We need the cover that carries a pool robot's controls. Measure x from the centre, y back from the wheel axle, z up from the pool floor.

Front: it meets the dome on a plane through y 151, z 200, leaning back 35°. Lower edge: z 199 at y 150, rising 0.115 per mm; half width there 96, rear end y 238. Crown: z 234 at y 175, where it meets the front plane, 229 at y 210.

A sprung knob, 39.2 across its ribs with a 7.6 stem, stands upright at y 208, top at z 238. It presses down 2 and turns 90° in four settings, against a lug 4 wide at radius 12.5 to 17.5. Under the cover its rotor, 20 across, has two ridges 0.6 high. An M12 switch with 11 mm flats and a flange 24 across sits square to the front plane at x -63, z 213. A light, 30 x 2.4, shows behind at z 212.

Fixings: a ledge 3 behind the front plane and parallel to it, with screw holes that run straight back from x ±76, y 147.7, z 190; side panels' tabs below x ±84, y 164.5, z 186. Upside down, the robot puts 64 N on the knob. 30,000 a year.

The cover is seen from above and takes knocks, so I mould it in gloss PC with a 3 mm wall.

The knob sits in a well of 41 bore, which leaves 0.9 a side. The well's floor is 3 thick. When the robot stands on its head, the knob's rim bears on that floor close to the well's wall, so the 64 N hardly bend it. A collar 7 high guides the stem, and two stops, also 7 high, catch the lug at the ends of the 90°. Under the floor are four pairs of notches, 30° apart and 0.7 deep, for the rotor's ridges.

The switch's hole has flats that stop it turning. I draw that hole upright although the wall leans, so the mould needs no slide there. Slides are needed for the holes in the two front tabs and for the light's window. A boss on each side takes the screw from the side panel's tab.

The model, in CadQuery:

```python
"""Top cover."""

import math
import cadquery as cq

WALL, THIN, DRAFT, LEAST_DRAFT = 3, 2.5, 0.7, 0.55
PILOT, CLEAR, BOSS = 2.3, 3.3, 6.5  # for 2.9 thread-forming screws
KNOB_Y = 208
HUMP_Y = 150
HUMP = [
    (8, 0, -12, 218, 338, 118, 8, 1.4, 0.12),
    (22, 0, -12, 214, 353, 122, 8, 1.4, 0.12),
    (38, 0, -12, 208, 364, 125, 8, 1.4, 0.12),
    (61, 0, -12, 198, 370, 128, 8, 1.42, 0.12),
    (92, 0, -12, 180, 361, 128.5, 8, 1.62, 0.12),
    (119, 0, -12, 162, 338, 127.5, 10, 1.9, 0.11),
    (138, 0, -12, 153, 318, 124, 14, 2.1, 0.09),
    (150, 0, -5, 150, 300, 120, 13, 2.25, 0.11),
    (164, 0.055, 0, 150, 276, 114, 4.8, 2.35, 0.1),
    (175, 0.09, 0, 150, 258, 108.5, 3.05, 2.4, 0.04),
    (184, 0.11, -6, 150, 246, 104, 2.55, 2.45, 0),
    (192, 0.115, -17, 148, 240, 99.5, 2.45, 2.5, 0),
    (199, 0.115, -22, 145, 238, 96, 2.42, 2.6, 0),
    (206, 0.115, -20, 141, 235, 93.5, 2.36, 2.8, 0),
    (214, 0.115, -12, 135, 227, 90, 2.3, 3, 0),
    (222, 0.115, 1, 126, 210, 85, 2.25, 3.2, 0),
    (229, 0.115, 17, 114, 186, 76, 2.2, 3.1, 0),
    (234, 0.115, 33, 102, 161, 62, 2.2, 2.7, 0),
    (237.5, 0.115, 52, 94, 134, 40, 2.1, 2.2, 0),
    (239.3, 0.115, 82, 90, 98, 8, 2, 2, 0),
]
UPPER_ROWS = (6.4, 19)
SECTIONS = 42
BEAK_ROW = 12  # the dome's brim and the top cover's lower edge
SEAM_Y, SEAM_Z, SEAM_LEAN = 151, 200, 35  # the plane between the dome and the covers behind it
TRIM_POST = (84, 164.5, 186)  # where a side panel's tab is screwed on
TRIM_DEPTH = 26.5
KNOB_TOP = 238
KNOB_STEM = 7.5
KNOB_WELL = 41
KNOB_FLOOR = 217
KNOB_TURN = 90
SETTINGS = 4
ROTOR_D = 20
DETENT = 0.6
KNOB_LUG, LUG_R, STOP_R, STOP_H = 4, 12.5, 16.2, 7
SWITCH_X, SWITCH_Z, SWITCH_D, SWITCH_FLATS = -63, 213, 12, 11
TAB_X, TAB_Z, TAB_FOOT, TAB_FACE = 76, 190, 185.8, 142
LIGHT_HALF, LIGHT_SLANT, LIGHT_Z, LIGHT_H = 15, 2, 211.2, 2.4


def sin(angle):
    return math.sin(math.radians(angle))


def cos(angle):
    return math.cos(math.radians(angle))


def tan(angle):
    return math.tan(math.radians(angle))


def steps(start, end, count):
    return [start + (end - start) * k / count for k in range(count + 1)]


def row_at(rows, u):
    """A row between the rows of a table, on a fair curve through them that never overshoots; u counts rows."""
    k = min(max(int(u), 0), len(rows) - 2)
    t, row = u - k, []
    for column in zip(*rows):
        rises = [column[i + 1] - column[i] for i in (max(k - 1, 0), k, min(k + 1, len(rows) - 2))]
        p, q = (2 * a * b / (a + b) if a * b > 0 else 0 for a, b in zip(rises, rises[1:]))
        row.append(column[k] + t * p + t * t * (3 * rises[1] - 2 * p - q) + t ** 3 * (p + q - 2 * rises[1]))
    return row


def oval(angle, fullness):
    """A point on the quarter of a unit oval: 2 is a circle, 8 nearly a square."""
    reach = (abs(sin(angle)) ** fullness + abs(cos(angle)) ** fullness) ** (-1 / fullness)
    return reach * cos(angle), reach * sin(angle)


def spread(points, count):
    """Points at even steps along a line of many."""
    run = [0]
    for a, b in zip(points, points[1:]):
        run.append(run[-1] + math.dist(a, b))
    spots, i = [], 0
    for s in steps(0, run[-1], count):
        while i < len(run) - 2 and run[i + 1] <= s:
            i += 1
        a, b = cq.Vector(*points[i]), cq.Vector(*points[i + 1])
        spots.append(a + (b - a) * ((s - run[i]) / (run[i + 1] - run[i])))
    return spots


def inset(net, depth):
    """A net of points, moved square to its surface."""
    def along(line, k):
        if 0 < k < len(line) - 1:
            return (line[k + 1] - line[k]).normalized() + (line[k] - line[k - 1]).normalized()
        return line[1] - line[0] if k == 0 else line[-1] - line[-2]

    if not depth:
        return net
    columns = list(zip(*net))
    return [[p - along(line, j).cross(along(columns[j], i)).normalized() * depth for j, p in enumerate(line)] for i, line in enumerate(net)]


def flipped(point):
    return cq.Vector(-point.x, point.y, point.z)


def hump_outline(u):
    """The left half of one outline of the hump, from front to rear."""
    z, slope, front, widest, rear, half, n_front, n_rear, taper = row_at(HUMP, u)
    plan = [(half * s * (1 - taper * c * c), widest - (widest - front) * c) for c, s in (oval(a, n_front) for a in range(91))]
    plan += [(half * c, widest + (rear - widest) * s) for c, s in (oval(a, n_rear) for a in range(1, 91))]
    return spread([(x, y, z + slope * (y - HUMP_Y)) for x, y in plan], 36)


def hump(depth, rows=UPPER_ROWS):
    """The hump between two of its rows, this far under the skin."""
    levels = steps(*rows, SECTIONS)
    net = [[flipped(line[1]), *line, flipped(line[-2])] for line in map(hump_outline, levels)]
    net = [line[1:-1] for line in inset(net, depth)]
    for end in (0, -1):
        slope = row_at(HUMP, levels[end])[1]
        level = sum(p.z - slope * p.y for p in net[end]) / len(net[end])
        net[end] = [cq.Vector(p.x, p.y, level + slope * p.y) for p in net[end]]
    wires = []
    for line in net:
        tangents = [cq.Vector(line[1].x, 0, 0), cq.Vector(-line[-2].x, 0, 0)]
        half = cq.Edge.makeSpline(line, tangents, parameters=list(range(len(line))), scale=False)
        wires.append(cq.Wire.assembleEdges([half, half.mirror("YZ")]))
    return cq.Workplane(obj=cq.Solid.makeLoft(wires))


def beyond(plane, gap=0.0):
    """All that lies on the side to which a plane points."""
    return cq.Workplane(plane).workplane(offset=gap).rect(1400, 1400).extrude(700)


def post(d, z0, z1, at=(0, 0), draft=DRAFT):
    """A drafted boss or bore: d across at z0, narrower toward z1."""
    height = z1 - z0
    return cq.Workplane(obj=cq.Solid.makeCone(d / 2, d / 2 - height * tan(draft), height, cq.Vector(*at, z0), cq.Vector(0, 0, 1)))


SEAM = cq.Plane(origin=(0, SEAM_Y, SEAM_Z), xDir=(1, 0, 0), normal=(0, -cos(SEAM_LEAN), sin(SEAM_LEAN)))
BEHIND_SEAM = cq.Plane(origin=(0, SEAM_Y, SEAM_Z), xDir=(1, 0, 0), normal=(0, cos(SEAM_LEAN), -sin(SEAM_LEAN)))
BEAK = cq.Plane(origin=(0, HUMP_Y, HUMP[BEAK_ROW][0]), xDir=(1, 0, 0), normal=(0, -HUMP[BEAK_ROW][1], 1))

KNOB_START = -90 - KNOB_TURN / 2
KNOB_SETTINGS = steps(KNOB_START, KNOB_START + KNOB_TURN, SETTINGS - 1)
ROTOR_TOP, KNOB_UNDER = KNOB_FLOOR - WALL, KNOB_TOP - WALL

knob = 0, KNOB_Y


def at_knob(tool, angle):
    return tool.rotate((0, 0, 0), (0, 0, 1), angle).translate((*knob, 0))


mid_wall = hump(WALL / 2)
cover = (
    hump(0)
    .intersect(beyond(BEAK))
    .cut(beyond(SEAM))
    .cut(hump(WALL).intersect(beyond(BEHIND_SEAM, WALL)))
)

# well for the knob, with a collar for its stem, two stops, and notches below
cover = (
    cover
    .union(post(KNOB_WELL + 2 * THIN, KNOB_FLOOR - WALL, 240, knob, -DRAFT).intersect(mid_wall))
    .cut(post(KNOB_WELL, KNOB_FLOOR, 245, knob, -DRAFT))
    .union(post(KNOB_STEM + 4, KNOB_FLOOR, KNOB_FLOOR + 7, knob))
    .cut(post(KNOB_STEM + 0.5, KNOB_FLOOR - WALL, KNOB_FLOOR + 7, knob))
)
face = KNOB_LUG / 2 - (KNOB_UNDER - KNOB_FLOOR) * tan(DRAFT)
stop = (
    cq.Workplane("XY", origin=(0, 0, KNOB_FLOOR))
    .moveTo((LUG_R + STOP_R) / 2, face + 7 / 2)
    .rect(STOP_R - LUG_R + 2, 7)
    .extrude(STOP_H, taper=DRAFT)
    .intersect(post(2 * STOP_R, KNOB_FLOOR, KNOB_UNDER))
)
cover = cover.union(at_knob(stop.mirror("XZ"), KNOB_SETTINGS[0])).union(at_knob(stop, KNOB_SETTINGS[-1]))

# notches of 45 degrees under the well, for two ridges on the rotor
play = 0.1
high = DETENT + play
notch_start, notch_end = 7 - 3 * play, ROTOR_D / 2 - 0.5 + 3 * play
notch = (
    cq.Workplane("ZX", origin=(0, notch_start, 0))
    .polyline([(ROTOR_TOP - 0.1, -high - 0.3), (ROTOR_TOP + high, -0.2), (ROTOR_TOP + high, 0.2), (ROTOR_TOP - 0.1, high + 0.3)])
    .close()
    .extrude(notch_end - notch_start)
)
for angle in KNOB_SETTINGS:
    cover = cover.cut(at_knob(notch, angle)).cut(at_knob(notch, angle + 180))

# The switch's hole keys the flats of its bush. Upright, so that the mould needs no slide; the switch's flange covers it.
switch = SEAM.toWorldCoords((SWITCH_X, (SWITCH_Z - SEAM_Z) / cos(SEAM_LEAN), -WALL / 2))
switch_hole = (
    cq.Workplane("XY", origin=(switch.x, switch.y, SWITCH_Z - 10))
    .rect(SWITCH_FLATS + 0.5, (SWITCH_D + 0.6) * sin(SEAM_LEAN) + WALL * cos(SEAM_LEAN))
    .extrude(20, taper=LEAST_DRAFT)
)
cover = cover.cut(switch_hole)
cover = cover.cut(beyond("ZX", HUMP[BEAK_ROW][4] - 0.5))  # land for the gate

# tabs that are screwed to the ledge behind the front plane
tab = (
    cq.Workplane(SEAM)
    .moveTo(TAB_X, (TAB_Z - SEAM_Z) / cos(SEAM_LEAN) + (14 - 9) / 2)
    .rect(10, 14 + 9)
    .extrude(-WALL)
    .intersect(beyond("XY", TAB_FOOT))
)
seat = (
    cq.Workplane("XY", origin=(TAB_X, TAB_FACE + 6, TAB_FOOT))
    .rect(8, 12)
    .extrude(TAB_Z + 4 - TAB_FOOT, taper=DRAFT)
    .intersect(beyond(SEAM, -WALL / 2))
)
tab_holes = (
    cq.Workplane("ZX", origin=(0, TAB_FACE - 1, 0))
    .pushPoints([(TAB_Z, TAB_X), (TAB_Z, -TAB_X)])
    .circle(CLEAR / 2)
    .extrude(13)
)
for part in (tab, seat):
    cover = cover.union(part).union(part.mirror("YZ"))
cover = cover.cut(tab_holes)

# The status light, in the top cover's rear face.
play = 0.05
half = [(LIGHT_Z - play, LIGHT_HALF - LIGHT_SLANT + play), (LIGHT_Z + LIGHT_H + play, LIGHT_HALF + play)]
light_start = KNOB_Y + KNOB_WELL / 2 + THIN
light_window = (
    cq.Workplane("ZX", origin=(0, light_start, 0))
    .polyline([*half, *((z, -x) for z, x in half[::-1])])
    .close()
    .extrude(245 - light_start)
)
cover = cover.cut(light_window)

# bosses from the side panels' tabs up to the cover's wall
x, y, z = TRIM_POST
boss = post(BOSS, z, z + 50, (x, y), -DRAFT).intersect(mid_wall).intersect(beyond(BEHIND_SEAM, WALL / 2))
hole = post(PILOT + 0.1, z, z + TRIM_DEPTH, (x, y), LEAST_DRAFT)
cover = cover.union(boss).union(boss.mirror("YZ")).cut(hole).cut(hole.mirror("YZ"))

result = cover
```
